The cover closes a motor's encoder and lets its cable out. Heights are from its rim, x and y from the motor's axis, in mm.

- Bracket: cross-shaped outline, 82.4 wide and 81.2 high, with a gasket 1 thick to be squeezed to 0.8 under the rim. A round platform, 70 diameter, rises to 4.7. Four M4 screw heads, 7 across, stand beside it at x ±35, y ±20, up to 3.2. M3 threads at x ±19.2, y ±35 start 0.8 below the rim; their screws are tightened to 0.3 N m.
- Inside: a 58 mm board, with plugs up to 24.7.
- Cable: 6.8 across, leaving toward -x at height 26.5. A separate clamp, 24 wide and reaching x -48.7, meets the cover on that plane. Its two screws are at x -43, y ±7.4.
- Cover and clamp share a grommet, 9.6 x 2, against x -36.4, and a hexagonal cable collar, 9.2 over flats and 5 long, at x -43.
- IP44, about 100 °C. Total height up to 50.
- 20,000 a year.

One moulding in flame-retardant PBT-GF30, with walls of 2.2 mm, leaves the gasket and the cable as the only joints to seal.

Four ribs inside centre the rim on the platform with 0.15 mm of play. Their steps land on its face at 4.7 and stop the rim with the gasket at 0.8. Inside the platform's 0.5 chamfer each step bears on only 1.4 mm², so this rests on the screws' 0.3 N m, about 500 N each, which the gasket largely takes. At 1 N m, common for an M3, the steps would be crushed. The screws stand in open recesses with seats at 31.4. With a spacer and washers under its head, an M3 x 40 reaches 5 mm into the bracket.

On the cable's side a boss forms the clamp's lower half. It has half of a groove 1.6 wide, which squeezes the 2 mm grommet, and half of a 9.4 hexagon, in which the collar can neither turn nor slide. Two pilot holes, 6.2 deep, take thread-forming screws. Left solid beside them, the boss would be up to 5 mm thick, and would sink or hold voids. So it has six core-outs from the clamp's plane, 1.6 wide and 6 deep: two slots 4.2 long in its outer side, two 4.6 long in the hexagon's floor, and two round ones toward the cover's wall. The outer slots alone would leave nearly 5 mm under the hexagon's edges. Between the pilot holes, the hexagon and the cover's wall up to 4 mm still stays solid, so the first mouldings must be sawn through there and checked for voids. The boss's underside and the cable's hole through the wall can't be drawn with the rest, so the tool has one slide there, with a pin for the hole. It draws back before the tool opens, because the pin runs through the steel that forms the groove and the hexagon. The rear face is gently crowned and ends at 36.7.

The part in build123d (millimetres):

```python
"""Encoder cover, with its rim at z = 0.

Stations (names that end in _Z) are measured from the motor's mounting face, 111.8 before the rim; cover() turns them into heights.
"""

import functools
import math
from build123d import *

COVER_Z = 111.8
COVER_SECTION = (41.2, 25.8, 28.6, 40.6, 39.9, 22.4, 30.6)
FLANK_Y, CHANNEL_R, EDGE_R = 20, 4.5, 1
DOME_Z, DOME_R, LOBE_Z, SEAT_Z = 148.5, 250, 146.2, 143.2  # crowned rear face, ends of the lobes, screw seats
COVER_SCREW_AT = (19.2, 35)
SEAT_D = 9.6
BLEND_R = 0.7
COVER_WALL = 2.2
CLAMP_OUT, CLAMP_IN, CLAMP_W, CLAMP_R = 48.7, 36.4, 24, 2
BOSS_Z = 130.5
CABLE_Z = 138.3
CLAMP_GAP = 0.4
GROMMET_GROOVE = (10.8, 1.6)
CLAMP_SCREW_AT = (-43, 7.4)
CABLE_WAY_D = 7.1
CABLE_COLLAR, COLLAR_PLAY = (6.1, 9.2, 5), 0.2  # bore, flats, length; crimped 10% into the jacket, it takes pull, push and twist
DRAFT = 1
CORE_DRAFT = 3
PLATFORM_D = 70
PLATFORM_Z = 116.5
M3_CLEAR = 3.4
UP = (Align.CENTER, Align.CENTER, Align.MIN)
DOWN = (Align.CENTER, Align.CENTER, Align.MAX)


def lean(depth, angle=DRAFT):
    return depth * math.tan(math.radians(angle))


def corners(x, y):
    return [(x, y), (-x, y), (-x, -y), (x, -y)]


def barrel(side, ledge, hump, z):
    """Flat sides, arched top and bottom."""
    with BuildSketch(Plane.XY.offset(z)) as sketch:
        with BuildLine():
            for k in (1, -1):
                ThreePointArc((k * side, k * ledge), (0, k * hump), (-k * side, k * ledge))
                Line((-k * side, k * ledge), (-k * side, -k * ledge))
        make_face()
    return sketch.sketch


def cross(section, z=0, inset=0, edge=EDGE_R):
    """The housing's outline at z: a wide barrel and two lobes, with a channel in each corner."""
    side, ledge, hump, crown, brow, half, foot = section
    slope = (foot - half) / (brow - FLANK_Y)
    shift = inset * math.hypot(1, slope)
    side, ledge, hump, crown, brow = (v - inset for v in (side, ledge, hump, crown, brow))
    half, foot = half - shift + slope * inset, foot - shift
    with BuildSketch(Plane.XY.offset(z)) as sketch:
        with BuildLine():
            for k in (1, -1):
                ThreePointArc((k * half, k * brow), (0, k * crown), (-k * half, k * brow))
                Polyline((-k * half, k * brow), (-k * foot, k * FLANK_Y), (-k * foot, -k * FLANK_Y), (-k * half, -k * brow))
        make_face()
        add(barrel(side, ledge, hump, 0))
        fillet([v for v in sketch.vertices() if half + 1 < abs(v.X) < side - 1], CHANNEL_R + inset)
        fillet([v for v in sketch.vertices() if abs(v.X) > side - 0.01 or abs(v.Y) > brow - 0.01], edge)
    return sketch.sketch


def cover(z):
    """A station in the encoder cover's coordinates."""
    return z - COVER_Z


BOSS_FOOT = Plane((-CLAMP_OUT, 0, cover(BOSS_Z)), z_dir=(lean(1, 2), 0, 1))  # drafted for the slide that forms it


def cover_body(wall):
    """The cover's solid skin (wall 0), or the room inside it."""
    high, lobe = cover(DOME_Z) + 1, cover(LOBE_Z) - wall
    side, ledge, hump = COVER_SECTION[:3]
    edge, step = (COVER_WALL if wall else EDGE_R), wall + lean(high) + 0.25
    with BuildPart() as dome:
        with Locations((0, 0, cover(DOME_Z) - DOME_R)):
            Cylinder(DOME_R - wall, 3 * side, rotation=(90, 0, 0))
    with BuildPart() as pad:
        loft([barrel(side, ledge - step - lean(up, 5), hump - step - lean(up, 5), lobe - 1 + up) for up in (-3, 12)])
        add(dome.part, mode=Mode.INTERSECT)
        if not wall:
            fillet(pad.faces().sort_by(Axis.Z)[-1].edges().sort_by(SortBy.LENGTH)[-2:], BLEND_R)
    with BuildPart() as beside:  # what the crowned pad leaves free over the lobes
        with Locations((0, 0, lobe)):
            Box(2 * side - 6, 3 * side, 10, align=UP)
        add(pad.part, mode=Mode.SUBTRACT)
    with BuildPart() as body:
        loft([cross(COVER_SECTION, 0, wall, edge), cross(COVER_SECTION, high, wall + lean(high), edge)], ruled=True)
        add(dome.part, mode=Mode.INTERSECT)
        if not wall:
            fillet(body.faces().sort_by(Axis.Z)[-1].edges(), BLEND_R)
        add(beside.part, mode=Mode.SUBTRACT)
    return body.part


def screw_seats(grow):
    """The four open-cornered recesses in which the cover screws sit."""
    x, y = COVER_SCREW_AT
    with BuildPart() as seats:
        with BuildSketch(Plane.XY.offset(cover(SEAT_Z) - grow)):
            r = SEAT_D / 2 + grow
            with BuildLine():
                Polyline((x - r * 0.95 - 2.6, y + 10), (x + 16, y + 10), (x + 16, y - r - 1), (x - r * 0.95 + 1.6, y - r - 0.4), close=True)
            make_face()
            fillet(vertices().sort_by_distance((0, 0, 0))[0], r - 0.6)
        extrude(amount=8, taper=-CORE_DRAFT)
        mirror(about=Plane.YZ)
        mirror(about=Plane.XZ)
    return seats.part


@functools.cache
def cover_room():
    """The inside of the cover, less its screw tubes, locating ribs and the wall behind the clamp."""
    high, stop = cover(DOME_Z), cover(PLATFORM_Z)
    with BuildPart() as rib:  # centres the cover on the platform, and stops it there so that the gasket isn't crushed
        pilot, far = PLATFORM_D / 2 + 0.15, PLATFORM_D / 2 + 5
        with BuildSketch(Plane.XZ):
            Polygon((pilot + 0.8, 0), (far, 0), (far, high), (pilot - 2.4, high), (pilot - 1.8, stop), (pilot, stop), (pilot + 0.1, 1.2), align=None)
        extrude(amount=2, both=True)
        with BuildSketch():
            Rectangle(3 * far, 1.1)
        extrude(amount=high, taper=-0.6, mode=Mode.INTERSECT)
    with BuildPart() as room:
        add(cover_body(COVER_WALL))
        add(screw_seats(COVER_WALL - 0.4), mode=Mode.SUBTRACT)
        with Locations(*corners(*COVER_SCREW_AT)):
            Cone(3.6, 3.6 + lean(high, 0.6), high, align=UP, mode=Mode.SUBTRACT)
        with PolarLocations(0, 4, 45):
            add(rib.part, mode=Mode.SUBTRACT)
        with BuildSketch(Plane.XY.offset(cover(CABLE_Z) - COVER_WALL)):
            with Locations((COVER_WALL - CLAMP_IN, 0)):
                RectangleRounded(20, CLAMP_W + 2 * COVER_WALL, COVER_WALL, align=(Align.MAX, Align.CENTER))
        extrude(amount=15, taper=-DRAFT, mode=Mode.SUBTRACT)
        pad = GROMMET_GROOVE[0] / 2 + 1.2
        with BuildSketch(Plane.YZ.offset(COVER_WALL - CLAMP_IN - 0.4)):  # under the grommet's groove
            with Locations((0, cover(CABLE_Z))):
                Circle(pad)
        extrude(amount=-6, mode=Mode.SUBTRACT)
    return room.part


def grommet_groove():
    """Half in the cover and half in the clamp, about z = 0, against the cover's wall."""
    d, width = GROMMET_GROOVE
    with BuildPart() as groove:
        with BuildSketch():
            with Locations((-CLAMP_IN, 0)):
                Rectangle(width, 2 * d, align=(Align.MAX, Align.CENTER))
        extrude(amount=d, both=True, taper=0.6)
        Cylinder(d / 2, 3 * CLAMP_OUT, rotation=(0, 90, 0), mode=Mode.INTERSECT)
    return groove.part


def collar_pocket():
    """The cable collar's hexagon, half in the cover and half in the clamp, about z = 0."""
    _, flats, length = CABLE_COLLAR
    with BuildPart() as pocket:
        with BuildSketch(Plane.YZ.offset(CLAMP_SCREW_AT[0])):
            RegularPolygon((flats + COLLAR_PLAY) / 2, 6, major_radius=False, rotation=30)
        extrude(amount=length, both=True)
        with BuildSketch():
            with Locations((CLAMP_SCREW_AT[0], 0)):
                Rectangle(length + COLLAR_PLAY, flats + COLLAR_PLAY - 0.02)
        extrude(amount=flats, both=True, taper=0.6, mode=Mode.INTERSECT)
    return pocket.part


def cable_way():
    """The encoder cable's way through the clamp and the cover's wall, about z = 0."""
    with BuildPart() as way:
        with BuildSketch(Plane.YZ.offset(COVER_WALL + 1.5 - CLAMP_IN)):
            Circle(CABLE_WAY_D / 2)
        extrude(amount=-30, taper=-0.6)
    return way.part


split, depth = cover(CABLE_Z), CLAMP_OUT - COVER_SECTION[0]
with BuildPart() as boss:  # the clamp's lower half
    with BuildSketch(Plane.XY.offset(split)):
        with Locations((-CLAMP_OUT, 0)):
            RectangleRounded(depth + 5, CLAMP_W, CLAMP_R, align=(Align.MIN, Align.CENTER))
    extrude(amount=BOSS_Z - CABLE_Z - 1, taper=-DRAFT)
    add(boss.part.split(BOSS_FOOT, Keep.TOP), mode=Mode.REPLACE)
    fillet(boss.faces().sort_by(Axis.Z)[0].edges(), BLEND_R)
with BuildPart() as shell:
    add([cover_body(0), boss.part])
    with BuildSketch(Plane.XY.offset(split)):  # recess for its upper half
        with Locations((-CLAMP_IN, 0)):
            RectangleRounded(20, CLAMP_W + 2 * CLAMP_GAP, EDGE_R, align=(Align.MAX, Align.CENTER))
    extrude(amount=12, taper=-DRAFT, mode=Mode.SUBTRACT)
    add(screw_seats(0), mode=Mode.SUBTRACT)
    lobe_ends = shell.edges().filter_by_position(Axis.Z, cover(LOBE_Z) - 0.01, cover(LOBE_Z) + 0.01).sort_by(Axis.Y)
    fillet([lobe_ends[0], lobe_ends[-1]], BLEND_R)
    add(cover_room(), mode=Mode.SUBTRACT)
    with Locations(*corners(*COVER_SCREW_AT)):
        Cone(M3_CLEAR / 2 + lean(cover(SEAT_Z), 0.6), M3_CLEAR / 2, cover(SEAT_Z), align=UP, mode=Mode.SUBTRACT)
    with Locations((0, 0, split)):
        add([cable_way(), grommet_groove(), collar_pocket()], mode=Mode.SUBTRACT)
    with Locations(*[(CLAMP_SCREW_AT[0], k * CLAMP_SCREW_AT[1], split) for k in (1, -1)]):  # for thread-forming screws 2.2
        Cone(0.84, 0.9, 6.2, align=DOWN, mode=Mode.SUBTRACT)
    with BuildSketch(Plane.XY.offset(split)):  # core-outs in the boss: outer side, hexagon's floor, and toward the cover's wall
        with Locations(*[(CLAMP_SCREW_AT[0] - 3.6, k * 8.1) for k in (1, -1)]):
            SlotOverall(4.2, 1.6, rotation=90)
        with Locations(*[(CLAMP_SCREW_AT[0], k * 3.7) for k in (1, -1)]):
            SlotOverall(4.6, 1.6)
        with Locations(*[(CLAMP_SCREW_AT[0] + 1.4, k * 10) for k in (1, -1)]):
            Circle(0.8)
    extrude(amount=-6, taper=DRAFT, mode=Mode.SUBTRACT)

result = shell.part
```
